A quarter-turn latch, worked with a screwdriver, needs a seat behind the face of a painted aluminium door, 1.5 mm thick, whose outside must show no fixings. Measured from the door's inner face and the latch's axis, which is 7 mm from the door's free edge, the pawl has to catch a keeper whose back lies 12.5 mm inward; the pawl sits 6.5 mm behind the latch's seat, the slotted head stands 7 mm in front of it and may not pass the door's outer face, and the latch body has an M7 thread and a 9.5 mm flange. The screwdriver may push with 20 N, and 600 are needed a year.

The keeper fixes the seat at 12.5 - 6.5 = 6 mm behind the door's inner face. The 7 mm head then ends 0.5 mm below the outer face.

An angle of 1.5 mm sheet holds the seat there. It is laser-cut and folded from aluminium 5052, which can be welded to the aluminium door along the edge of its short leg, so nothing shows outside. Door and bracket are coated together afterwards.

The short leg stands 11 mm above the latch's axis, clear of the 9.5 mm flange. A push of 20 N bends it with 20 x 11 = 220 N mm. On a width of 15.5 mm that gives 220 / (15.5 x 1.5² / 6) = 38 MPa, under the 90 MPa or so at which this alloy yields once welding has softened it.

The bracket reaches 6.5 mm toward the free edge, so it stays hidden behind the door. A 7.3 mm hole takes the latch body. At 7 mm it would be too tight: a coat of some 0.07 mm on its wall leaves 7 - 2 x 0.07 = 6.86 mm, and the M7 thread measures up to 6.98 mm. The 7.3 mm hole keeps 7.3 - 2 x 0.07 = 7.16 mm when coated and is still covered by the 9.5 mm flange. The free corners are rounded to 2 mm.

CAD program (CadQuery, mm):

```python
"""Latch bracket.

The latch's axis is x = z = 0, and y runs inward. The door's outer face
lies at y = -6 and its inner face at y = -4.5; its free edge is toward -x.
"""

import cadquery as cq

T, BEND = 1.5, 1.5  # sheet and its inside radius
DOOR_FACE = -6
LATCH_TAB = 1.5

# Bent sheet
bracket = (
    cq.Workplane("YZ")
    .workplane(offset=-6.5)
    .polyline(
        [
            (DOOR_FACE + T, 11 - T / 2),
            (LATCH_TAB, 11 - T / 2),
            (LATCH_TAB, -13),
            (LATCH_TAB + T, -13),
            (LATCH_TAB + T, 11 + T / 2),
            (DOOR_FACE + T, 11 + T / 2),
        ]
    )
    .close()
    .extrude(15.5)
)
bracket = bracket.edges("|X and >Y and >Z").fillet(BEND + T)
bracket = bracket.edges(
    cq.selectors.NearestToPointSelector((1.25, LATCH_TAB, 11 - T / 2))
).fillet(BEND)

# Rounded lower corners
bracket = bracket.edges("|Y and <Z").fillet(2)

# Latch hole, wide enough for the M7 body once it is coated
bracket = bracket.cut(
    cq.Workplane("XZ", origin=(0, LATCH_TAB, 0)).circle(7.3 / 2).extrude(-T)
)

result = bracket
```
